Three members tie the two sides of a saw bed together and carry its work tables; 60 a year.

- They fit between steel tubes whose inner faces are 1,460 mm apart. The top must lie 40 mm below those tubes' tops; keep within 100 mm below that.
- A steel bar 50 mm wide is welded along the middle of the top, for guide rails.
- Sheet decks 3 mm thick lie on the top on both sides of that bar, starting 30 mm from the centre line. Each corner is held by an M6 screw, 42 mm from the centre line and 690 mm from mid-length.
- Worst load: 2.5 kN downwards at mid-length, from tables and leaf. Sag moves the cut, so keep it below 0.5 mm.
- Wood dust; painted with the bed.

Sag and the deck ledges set the section. A rectangular tube of 120 x 80 x 6, laid flat, gives each deck a flat ledge 18 mm wide before the tube's corner rounds off.

With its ends taken as free to turn, 2.5 kN at the middle bends it 2,500 x 1,460³ / (48 x 210,000 x 2.15 million) = 0.36 mm. Welded ends and the bar on top reduce that. The stress is 17 MPa, so stiffness governs and plain S235 is enough.

A channel or angle would be cheaper, but twists when a table loads it off centre; a closed tube does not.

It is sawn square to 1,460 mm. The only other work is four M6 threads in the top wall, whose 6 mm give six turns, enough for a deck. The 80 mm height stays inside the room below.

CAD program (CadQuery, mm):

```python
"""Cross member."""

import cadquery as cq

BED = (4300, 1700)
BED_TUBE = (120, 120, 8)
BED_INSIDE = BED[1] / 2 - BED_TUBE[0]
CROSS_MEMBER = (120, 80, 6)


def box_tube(section, length):
    """A hollow section (width, height, wall) along y, centred on the origin."""
    width, height, wall = section
    outside = cq.Workplane().box(width, length, height).edges("|Y").fillet(2 * wall)
    inside = (
        cq.Workplane()
        .box(width - 2 * wall, length, height - 2 * wall)
        .edges("|Y")
        .fillet(wall)
    )
    return outside.cut(inside)


deck_screws = (
    cq.Workplane("XY", origin=(0, 0, CROSS_MEMBER[1] / 2))
    .rarray(2 * 42, 2 * (BED_INSIDE - 40), 2, 2)
    .circle(6 / 2)
    .extrude(-10)
)

member = box_tube(CROSS_MEMBER, 2 * BED_INSIDE).cut(deck_screws)

result = member
```
